Installers punching cables into a patch panel need the wire colour order in front of them, on every six-port module. Design the blank for that label; the print comes separately.

It goes on the flat plastic back of the module's cover. From the cover's centre, the slots for the two terminal rows begin 11.3 mm above and below, and cable-tie loops begin 44.3 mm to the left and right. The label must keep clear of all of these, lie flat so that cables don't catch it, and stay on for the panel's life indoors at -10 to +60 °C. It carries no load. Yearly need: 160,000.

Nothing loads this part, so the cheapest flat stock that takes print will do: self-adhesive card, 0.3 mm thick, cut on a steel-rule die. Adhesive needs no holes or clips in the cover.

The free field is 88.6 x 22.6 mm. I make the label 68 x 18 mm, which leaves 2.3 mm to the terminal slots and 10.3 mm to the tie loops. It can then be stuck on by hand, slightly off centre, without covering a slot or getting under a tie.

The corners are rounded to 0.5 mm, because a sharp corner is the first place to lift when cables brush past. The outline is otherwise plain, which keeps the die simple.

The part in CadQuery (millimetres):

```python
"""Wiring label."""

import cadquery as cq

CARD_T = 0.3
CARD_R = 0.5
WIRING_LABEL = (68, 18)

result = (
    cq.Workplane("XY")
    .rect(*WIRING_LABEL)
    .extrude(CARD_T)
    .edges("|Z")
    .fillet(CARD_R)
)
```
